- Closes the rear of a robot joint over its circuit board; removed for service.
- Datum: joint axis, z = 0 where it crosses the housing's rim plane. The rim slants 15°, highest at 0°.
- Housing rim, seen along the axis: 122 mm outside, 118 mm inside, the inside free for 2.5 mm below the rim. The drum below the rim's bead is 120 mm across.
- Foam gasket on the rim, 2 mm thick, to be squeezed to 1.35 mm along the axis.
- Three posts with M3 threads on a 100 mm circle at 60°, 180° and 300°, tops at z = 21.5. M3 socket screws with 0.5 mm sealing washers.
- Tallest parts inside reach z = 26.6, within 44 mm of the axis.
- Indoor dust, splashes and knocks; IP54.
- 6,000 a year.

Six thousand a year pays for a mould, and PC-ABS takes knocks. The wall is 2.5 mm in drum and crown, also round the screw wells, so that it cools evenly.

The crown lies at z = 31. Its inside, at 28.5, clears the tallest parts by 1.9 mm. The posts end lower, so three wells bring the screw seats down to z = 24. Head and washer are 3.5 mm high and sit 3.5 mm below the crown. The wells open to the side and widen upward by 3°, and the drum has 1° of draft, so both leave the mould along the axis.

The lower edge follows the 15° rim and swells into a bead that meets the housing's. A lip reaches 2 mm into the rim with 0.3 mm of play. It centres the cap and shields the foam, while the posts, not the foam, stop the screws.

CAD program (CadQuery, mm):

```python
"""Large cap. Here z = 0 lies on the axis of the housing's side branch, 49 mm below the brief's datum."""

import math
import cadquery as cq

SCREW_CLEARANCE = 3.4  # M3
RIM_SLANT = 15
BEAD, BEAD_W = 1, 4  # swelling along the rims of housing and cap
LIP_INSET, LIP_H, LIP_PLAY = 1, 2, 0.3  # the cap's lip, inside the housing's rim
SCALLOP_R, SCALLOP_FLARE = 3.5, 25  # round the cap's screws
GASKET_GAP = 1.35
POST_ANGLES = (60, 180, 300)

# Housing and cap
body_r = 60
rim_z = 49  # the slanted rim, on the axis
cap_z = 80
cap_wall = 2.5
cap_edge = 5
# Carrier and board
carrier_z = 40.5
post_r, post_h = 50, 30


def lean(height, angle):
    return height * math.tan(math.radians(angle))


def rim_plane(height=0):
    slant = math.radians(RIM_SLANT)
    return cq.Plane(
        origin=(0, 0, rim_z + height),
        xDir=(-math.cos(slant), 0, -math.sin(slant)),
        normal=(-math.sin(slant), 0, math.cos(slant)),
    )


def slanted(steps):
    """A round body between planes that slant like the housing's rim: steps of (radius, height above the rim)."""
    rims = [
        cq.Workplane(rim_plane(height)).ellipse(r / math.cos(math.radians(RIM_SLANT)), r).val()
        for r, height in steps
    ]
    return cq.Workplane(obj=cq.Solid.makeLoft(rims, True))


def scallop(r, seat, height=12, taper=3):
    """The room for a screw's head, open to the outside and wider towards the top."""
    flare = math.radians(SCALLOP_FLARE)
    u, v = 20 * math.cos(flare), 20 * math.sin(flare)
    tool = cq.Workplane("XY", origin=(post_r, 0, seat))
    for offset, radius in ((0, r), (height, r + lean(height, taper))):
        x, y = -radius * math.sin(flare), radius * math.cos(flare)
        tool = (
            tool.workplane(offset=offset)
            .moveTo(x, y)
            .threePointArc((-radius, 0), (x, -y))
            .lineTo(x + u, -y - v)
            .lineTo(x + u, y + v)
            .close()
        )
    return tool.loft(ruled=True, combine=False)


def cap_body(inset):
    """The cap's drum and crown, less three scallops for the screws; inset by the wall, it is the room inside."""
    low, top = rim_z - body_r / 2, cap_z - inset
    r = body_r - 2.5 + cap_wall - inset
    crown, edge = r - lean(top - rim_z, 1), cap_edge - inset / 2
    seat = carrier_z + post_h + cap_wall - inset
    body = (
        cq.Workplane("XZ")
        .polyline([
            (0, low),
            (r + lean(rim_z - low, 1), low),
            (crown, top - 0.7 * edge),
            (crown - edge, top),
            (0, top),
        ])
        .close()
        .revolve(360, (0, 0, 0), (0, 1, 0))
        .edges("%CIRCLE and (not <Z)")
        .fillet(3 - inset)
    )
    tool = scallop(SCALLOP_R + inset, seat)
    for angle in POST_ANGLES:
        body = body.cut(tool.rotate((0, 0, 0), (0, 0, 1), angle))
    return body


def cap_skin():
    bead = slanted([
        (body_r + BEAD + 0.1, -1),
        (body_r + BEAD - 0.1, BEAD_W - 1),
        (body_r + BEAD - 0.7, BEAD_W + 0.5),
        (body_r - 1.5, BEAD_W + 2.5),
    ])
    above_rim = cq.Workplane(rim_plane(GASKET_GAP)).rect(200, 200).extrude(100)
    return cap_body(0).union(bead).intersect(above_rim)


def cap_lip():
    return slanted([
        (body_r - LIP_INSET - LIP_PLAY, -LIP_H),
        (body_r - LIP_INSET - LIP_PLAY / 2, GASKET_GAP + 0.6),
    ])


cap_screws = (
    cq.Workplane("XY", origin=(0, 0, carrier_z + post_h + cap_wall))
    .polarArray(post_r, POST_ANGLES[0], 360, len(POST_ANGLES))
    .circle(SCREW_CLEARANCE / 2)
    .extrude(-cap_wall)
)

result = cap_skin().union(cap_lip()).cut(cap_body(cap_wall)).cut(cap_screws)
```
